The front of a stepping floor machine needs a member that joins its left and right sides and leaves the middle open. Heights are from the floor, widths from the centreline.

Two 40 mm square runners end against it, centred 223 mm out and 25 mm up. Above each stands a 12 mm side plate, also centred at 223 mm, from 45 to 108 mm high. A foot, at most 148 mm to each side here, passes underneath up to 16 mm high. A sliding beam passes over the top at 129 mm. Its rack hangs down to 115 mm, 3 mm behind this member, and the guard round the rack's pinion stands 2 mm behind it.

On its front sits a smaller plate, 106 mm wide and 2 to 94 mm high, holding the end bearing of a 12 mm ball screw at 70 mm. The screw passes through.

The heap being cut pushes the machine sideways with 100 N at floor level. Mortar lands on everything. Quantity: 30 a year.

The open middle makes it a portal: two legs 73 mm wide and a crosspiece from 90 to 125 mm high, which leaves 4 mm under the beam. The legs start 187 mm out, well clear of the foot, and end 2 mm above the floor so that they never scrape.

It is laser-cut from 12 mm aluminium, then drilled and tapped. With 50 N on each leg at a lever of 107 mm, the crosspiece sees about 2 MPa. Stiff joints matter more, so each leg has an M10 into the runner, and an M6 with two 4 mm spring pins into the side plate. The pins fix the width between the sides. Heads are countersunk, which leaves no ledges for mortar.

A tongue 98 mm wide hangs from the crosspiece to 42 mm and backs the bearing plate. It has two M8 and two M4 threads, and an 18 mm hole that clears the screw by 3 mm all round.

CAD program (CadQuery, mm):

```python
"""Front plate. A portal on two legs; the tongue in its middle takes the bearing plate.
Drawn lying down: x is the width from the centreline, y the height from the floor, and z runs from the rear face at 0 to the front face at 12."""

import cadquery as cq

SIDES = (1, -1)
CLEARANCE = {3: 3.4, 4: 4.5, 5: 5.5, 6: 6.6, 8: 9, 10: 11}
SINK = 2.24  # head of ISO 10642 over its thread
DOWEL = 4
SCREW_PASSAGE = 18
PLATE = 12
SIDE_X = 223
SOLE_T = 5
RUNNER = 40
FRONT_X, FRONT_TOP, LEG_X, LEG_Z, WINDOW_TOP, LEG_BOLT_Z = 260, 125, 187, 2, 90, 88
CENTRE_X, CENTRE_BOLT, CENTRE_PINS = 53, (30, 62), 17
STEP_SCREW_Z = 70
LEG_DOWELS = (74, 100)


def both(*points):
    """Each point and its mirror image across the first axis' zero."""
    return [(s * p[0], *p[1:]) for p in points for s in SIDES]


CENTRE_PIN_AT = [(0, STEP_SCREW_Z + s * CENTRE_PINS) for s in SIDES]

tongue = CENTRE_X - 4
right_half = [
    (tongue, 42),
    (tongue, WINDOW_TOP),
    (LEG_X, WINDOW_TOP),
    (LEG_X, LEG_Z),
    (FRONT_X, LEG_Z),
    (FRONT_X, FRONT_TOP),
]
left_half = [(-u, v) for u, v in reversed(right_half)]

part = (
    cq.Workplane("XY")
    .polyline(right_half + left_half)
    .close()
    .extrude(PLATE)
    .edges("|Z")
    .fillet(2)
)

part = (
    part.faces(">Z")
    .workplane(origin=(0, 0, 0))
    # runners
    .pushPoints(both((SIDE_X, SOLE_T + RUNNER / 2)))
    .cskHole(CLEARANCE[10], SINK * 10, 90)
    # sides
    .pushPoints(both((SIDE_X, LEG_BOLT_Z)))
    .cskHole(CLEARANCE[6], SINK * 6, 90)
    # dowels
    .pushPoints(both(*[(SIDE_X, z) for z in LEG_DOWELS]))
    .hole(DOWEL)
    # centre
    .pushPoints(both(CENTRE_BOLT))
    .hole(8)
    # pins
    .pushPoints(CENTRE_PIN_AT)
    .hole(4)
    # screw
    .pushPoints([(0, STEP_SCREW_Z)])
    .hole(SCREW_PASSAGE)
)

result = part
```
